The rear wheels of a small electric kart need tyres that can't go flat. Two are wanted a year: one on a driven wheel, one on a free one.

- Hub: an aluminium rim of 86 mm diameter and 69 mm width, with a rib in the middle, 10 mm wide and 89 mm in diameter.
- The axle's middle must stand 57 mm above the floor.
- Room across: 80 mm, centred on the rim.
- Load: 270 N on each wheel when parked with a person aboard, about 80 N when driving.
- The driven wheel turns at up to 840 rpm with 2.8 N·m. Hard braking can skid it.
- Dry halls and paving, tight turns, 10 mm door sills.

No air means solid rubber: 14 mm of it between the 86 mm rim and a 114 mm tread. Natural rubber grips dry paving and takes the knocks of door sills.

The tyre is moulded and cured straight onto the hub. A skid at 270 N and a friction of 0.8 pulls with 216 N at the tread, or 286 N at the rim. Spread over some 19,000 mm² of bond, that is 0.015 MPa. The rim's rib is enclosed by the rubber and stops the tyre from creeping sideways in turns.

At 72 mm the tyre is 1.5 mm wider than the rim at each side, so rubber and not aluminium touches a door frame first. The tread is flat over the middle 40 mm, then falls 4 mm in a curve to each edge, and the corner is rounded by 5 mm. Those shoulders ease the scrub in tight turns.

CAD program (CadQuery, mm):

```python
"""Rear tyre."""

import math

import cadquery as cq

WHEEL_D = 114
RIM_D = 86
REAR_TYRE_W = 72
TYRE_SHOULDER = 16
TYRE_DROP = 4
TYRE_EDGE_R = 5
RIM_RIB_D, RIM_RIB_W = 89, 10  # keys the tyre
width = REAR_TYRE_W

half, outer, rim, rib = width / 2, WHEEL_D / 2, RIM_D / 2, RIM_RIB_W / 2

# shoulder arc, tangent to the tread
tread = half - TYRE_SHOULDER
shoulder_r = (TYRE_SHOULDER**2 + TYRE_DROP**2) / (2 * TYRE_DROP)
shoulder_x = outer - shoulder_r

# edge rounding, tangent to the side and to the shoulder arc
edge_dx = math.sqrt((shoulder_r - TYRE_EDGE_R) ** 2 - (TYRE_SHOULDER - TYRE_EDGE_R) ** 2)
edge_x = shoulder_x + edge_dx
scale = shoulder_r / (shoulder_r - TYRE_EDGE_R)
join_x = shoulder_x + scale * edge_dx
join_z = tread + scale * (TYRE_SHOULDER - TYRE_EDGE_R)

result = (
    cq.Workplane("XZ")
    .moveTo(rim, -half)
    .lineTo(edge_x, -half)
    .tangentArcPoint((join_x, -join_z), relative=False)
    .tangentArcPoint((outer, -tread), relative=False)
    .lineTo(outer, tread)
    .tangentArcPoint((join_x, join_z), relative=False)
    .tangentArcPoint((edge_x, half), relative=False)
    .lineTo(rim, half)
    .lineTo(rim, rib)
    .lineTo(RIM_RIB_D / 2, rib)
    .lineTo(RIM_RIB_D / 2, -rib)
    .lineTo(rim, -rib)
    .close()
    .revolve(360, (0, 0, 0), (0, 1, 0))
)
```
